- Palm-side half of the first segment of a prosthetic index or middle finger; 600 a year.
- Datum: knuckle axis, x toward the fingertip, z toward the back. The middle joint's axis is at x 42. A cover closes the segment above z = 0.
- Both joints bend 90 degrees on 2 mm steel pins.
- Knuckle: the palm has a middle leaf to y ±1.5 and outer leaves at y ±4.3 to 6.1.
- Middle joint: the next segment has leaves at y ±1.7 to 4.1.
- An opening spring with hooked ends crosses each joint at z 5. The knuckle's hooks on at x −1.5, the middle joint's (3.4 mm coil) at x 26.
- Two legs of a 0.7 mm tendon, side by side and together up to 127 N, pass under both axes, their centres about 4.3 mm below the first and 2.2 mm below the second.
- A rubber grip pad covers the palm side.
- Neighbouring fingers stand 18.5 mm apart.
- Side push: 5 N at the fingertip, 79 mm out.

The palm's leaves leave room for a pair at y ±1.7 to 4.1 on the knuckle, with 0.2 mm of play. At the far end I turn the pattern round: outer leaves, and a middle one of 2.8 mm radius. The spring's coil bends over that one, which keeps its lever at 2.8 + 1.7 = 4.5 mm.

PA12 is sintered with the leaves along the layers, because the side push bends them. The pin holes are drilled to 2.1 mm afterwards.

Each end is bevelled by 45 degrees, half of its joint's travel. The tendon runs in a slot 2.2 mm wide that climbs from one level to the other, and leaves at both ends over a lip of 3 mm radius, so that it never bends round an edge.

A 6 mm keel under the segment encloses the slot and locates the glued pad. Forked bars take the springs' open hooks, so a spring can be changed without glue. A boss at x 19 holds an M2 insert for the cover. The segment is 16.6 mm wide.

The model, in CadQuery:

```python
"""Long base body."""

import math
import cadquery as cq

GAP = 0.3  # between printed pieces that move on each other
SEAM = 0.1  # from a joint's axis to the end face of a cover
INSERT_LENGTH = 4

LONG_BASE = 42
FINGER_RANGE = 90
FINGER_HALF, FINGER_TOP, FINGER_BOTTOM = 8.3, 8, -7
FINGER_FULLNESS = 2.5
BOSS_D, BOSS_UNDER_TOP = 5.6, 3
PAD_START = 9
PAD_TOP = -2.5
KEEL_HALF = 3
KEEL_BOTTOM = -5.9
KNUCKLE_PIN_LENGTH = 6
HINGE_BORE = 2.1
EYE_R, LEAF_LENGTH, LEAF_WEB_X, LEAF_PLAY = 2.5, 5.5, 2, 0.2
HUMP_HALF, INNER_LEAF_Y, OUTER_LEAF_Y = 1.5, (1.7, 4.1), (4.3, 6.1)
HUMP_R, HUMP_BOTTOM = 2.8, -1.9  # the middle leaf keeps the spring's lever at 4.5 or more
PIN_CAP_R = 1.2
PIN_WAY_END = OUTER_LEAF_Y[1] + KNUCKLE_PIN_LENGTH + LEAF_PLAY
SPOT_R = 2.4  # lets the countersink reach a segment's outer leaves
SPRING_Z = 5
HORN_LEAN = 1.5
REACH_PAST_SCREW = 4.2
FORK_R, FORK_W, FORK_SLOT, BAR_D, HOOK_ROOM = 1.2, 3.2, 1, 1.5, 1.8
TUNNEL_TOP = 7.1
WAY_W = 2.2
WAY_H = 1.4
WAY_LIP = 3
KNUCKLE_FLOOR, MIDDLE_FLOOR = -4.7, -2.5  # the tendon's lever grows from 4.2 to 7.7 at the knuckle and from 2.2 to 4.6 at the middle joint. A fist takes up 16.1
SPRING_REACH = 16  # from the joint to the far bar
THUMB_HALF = 9.5
THUMB_BOTTOM = -9.5
FOOTING = 0.5  # a boss begins so far inside the face that it stands on


def both(half):
    return -half, half


def slab(x, y, z):
    """A box between limits."""
    return cq.Workplane().box(x[1] - x[0], y[1] - y[0], z[1] - z[0], centered=False).translate((x[0], y[0], z[0]))


def roller(r, y, x=0, z=0):
    """A cylinder along y, between limits."""
    return cq.Workplane("XZ", origin=(x, y[1], z)).circle(r).extrude(y[1] - y[0])


def across(profile, half):
    """A profile of (x, z) points, extruded to both sides along y."""
    return cq.Workplane("XZ").polyline(profile).close().extrude(half, both=True)


def section(x, half):
    """The outline across x, below the widest line."""
    fine = []
    for k in range(401):
        t = k * math.pi / 400
        rise = math.sin(t) ** (2 / FINGER_FULLNESS) if 0 < k < 400 else 0
        y = half * math.copysign(abs(math.cos(t)) ** (2 / FINGER_FULLNESS), math.cos(t))
        fine.append(cq.Vector(x, y, FINGER_BOTTOM * rise))
    run = [0]
    for a, b in zip(fine, fine[1:]):
        run.append(run[-1] + (b - a).Length)
    step = run[-1] / 12
    points = [fine[0]]
    for k in range(1, 12):
        s = k * step
        i = max(j for j in range(400) if run[j] <= s)
        points.append(fine[i] + (fine[i + 1] - fine[i]) * ((s - run[i]) / (run[i + 1] - run[i])))
    points.append(fine[-1])
    curve = cq.Edge.makeSpline(
        points,
        tangents=[cq.Vector(0, 0, -step), cq.Vector(0, 0, step)],
        parameters=[float(k) for k in range(13)],
        scale=False,
    )
    return cq.Wire.assembleEdges([curve, cq.Edge.makeLine(points[-1], points[0])])


def body(length):
    """A smooth solid along x that narrows a little toward its far end."""
    sections = []
    for i in range(6):
        t = max(0, 2 * i / 5 - 1)
        sections.append(section(SEAM + (length - 2 * SEAM) * i / 5, FINGER_HALF - 0.2 * t * t * (2 - t)))
    return cq.Workplane(obj=cq.Solid.makeLoft(sections))


def turned(part, length):
    """The segment turned end for end, so that its other joint lies at the origin."""
    return part.rotate((length / 2, 0, 0), (length / 2, 0, 1), 180)


def joint_bevel(part, travel):
    """Takes half of a joint's travel off the palm side of a segment."""
    depth = -THUMB_BOTTOM + 1
    return part.cut(across([(-1, 0), (GAP, 0), (GAP + depth * math.tan(math.radians(travel / 2)), -depth), (-1, -depth)], THUMB_HALF + 1))


def sides(y, play=0):
    """A stretch of y, widened by play, and its mirror image."""
    return (-y[1] - play, play - y[0]), (y[0] - play, y[1] + play)


def lip_x(floor, travel):
    """Where a tendon's slot begins to fall toward the joint's bevel."""
    return GAP + (WAY_LIP - floor) * math.tan(math.radians(travel / 2))


def tendon_mouth(part, floor, travel):
    x = lip_x(floor, travel)
    diagonal = WAY_LIP * math.sqrt(0.5)
    mouth = (
        cq.Workplane("XZ")
        .moveTo(0, floor - WAY_LIP)
        .lineTo(x - WAY_LIP, floor - WAY_LIP)
        .threePointArc((x - diagonal, floor - WAY_LIP + diagonal), (x, floor))
        .lineTo(x, floor + WAY_H)
        .lineTo(0, floor + WAY_H)
        .close()
        .extrude(WAY_W / 2, both=True)
    )
    return part.cut(mouth)


def spring_fork(part, x, outline):
    """Two cheeks and, at x, the bar between them over which a spring's open hook drops."""
    fork = across(outline, FORK_W / 2).union(roller(FORK_R, both(FORK_W / 2), z=SPRING_Z))
    return (
        part.union(fork.translate((x, 0, 0)))
        .cut(slab((x - HOOK_ROOM, x + HOOK_ROOM), both(FORK_SLOT / 2), (SPRING_Z - HOOK_ROOM, TUNNEL_TOP)))
        .union(roller(BAR_D / 2, both(FORK_SLOT / 2), x, SPRING_Z))
    )


def far_fork(part, x):
    return spring_fork(part, x, [(-FORK_R, -FOOTING), (FORK_R, -FOOTING), (FORK_R, SPRING_Z), (-FORK_R, SPRING_Z)])


def leaves(part, own, other):
    """A pair of leaves on their web, with room for the other half's pair and a way in for the pin."""
    part = part.union(slab((LEAF_WEB_X, LEAF_LENGTH), both(OUTER_LEAF_Y[1]), (-FOOTING, EYE_R)))
    for y in sides(own):
        part = part.union(roller(EYE_R, y)).union(slab((0, LEAF_WEB_X), y, (-FOOTING, EYE_R)))
    for y in sides(other, LEAF_PLAY):
        part = part.cut(roller(EYE_R + LEAF_PLAY, y))
    for y in sides((OUTER_LEAF_Y[1], PIN_WAY_END)):
        part = part.cut(roller(PIN_CAP_R + LEAF_PLAY, y))
    return part


def drilled_hump_half(part):
    """The two outer leaves, and the middle one, over which the spring bends."""
    hump = (
        roller(HUMP_R, both(HUMP_HALF))
        .cut(slab(both(HUMP_R), both(HUMP_HALF), (HUMP_BOTTOM - HUMP_R, HUMP_BOTTOM)))
        .union(slab((0, LEAF_LENGTH), both(HUMP_HALF), (0, EYE_R)))
    )
    part = leaves(part, OUTER_LEAF_Y, INNER_LEAF_Y).union(hump).cut(roller(HINGE_BORE / 2, both(OUTER_LEAF_Y[1])))
    for y in sides((OUTER_LEAF_Y[1], PIN_WAY_END)):
        part = part.cut(roller(SPOT_R, y))
    return part


def horn_half(part):
    """The two inner leaves, and between them the horn, which leans over the joint with the spring's near bar."""
    part = leaves(part, INNER_LEAF_Y, OUTER_LEAF_Y)
    web, back, top = HORN_LEAN + LEAF_WEB_X, HORN_LEAN + LEAF_LENGTH, SPRING_Z + FORK_R
    part = spring_fork(part, -HORN_LEAN, [(0, SPRING_Z - FORK_R), (HOOK_ROOM, SPRING_Z - FORK_R - GAP), (web, EYE_R - FOOTING), (back, EYE_R - FOOTING), (back, SPRING_Z - 1), (web + 1, top), (0, top)])
    return part.cut(roller(HUMP_R + LEAF_PLAY, both(INNER_LEAF_Y[0]))).cut(roller(HINGE_BORE / 2, both(OUTER_LEAF_Y[1])))


def screw_boss(part, x, top=FINGER_TOP):
    """A boss with the seat of a heat-set insert for an M2 screw."""
    boss = (
        cq.Workplane(origin=(x, 0, -FOOTING))
        .circle(BOSS_D / 2)
        .extrude(top - BOSS_UNDER_TOP + FOOTING)
        .faces(">Z")
        .workplane()
        .hole(2 + 1, INSERT_LENGTH)
    )
    return part.union(boss)


length = LONG_BASE

pad = PAD_START, length - PAD_START
screw_x = min(length / 2 - 2, length - SPRING_REACH - REACH_PAST_SCREW)
near, far = lip_x(KNUCKLE_FLOOR, FINGER_RANGE), length - lip_x(MIDDLE_FLOOR, FINGER_RANGE)

part = body(length).cut(slab(pad, both(THUMB_HALF + 2), (THUMB_BOTTOM - 3, PAD_TOP)))
# The rib under a segment that holds the tendon's slot and keys the grip pad
part = part.union(slab(pad, both(KEEL_HALF), (KEEL_BOTTOM, PAD_TOP)))

# The knuckle's end
part = joint_bevel(part, FINGER_RANGE)
part = tendon_mouth(part, KNUCKLE_FLOOR, FINGER_RANGE)
part = horn_half(part)
part = screw_boss(part, screw_x)

# The middle joint's end
part = turned(part, length)
part = joint_bevel(part, FINGER_RANGE)
part = tendon_mouth(part, MIDDLE_FLOOR, FINGER_RANGE)
part = drilled_hump_half(part)
part = far_fork(part, SPRING_REACH)
part = turned(part, length)

# The tendon's slot from joint to joint
part = part.cut(across([(near, KNUCKLE_FLOOR), (far, MIDDLE_FLOOR), (far, MIDDLE_FLOOR + WAY_H), (near, KNUCKLE_FLOOR + WAY_H)], WAY_W / 2))

result = part
```
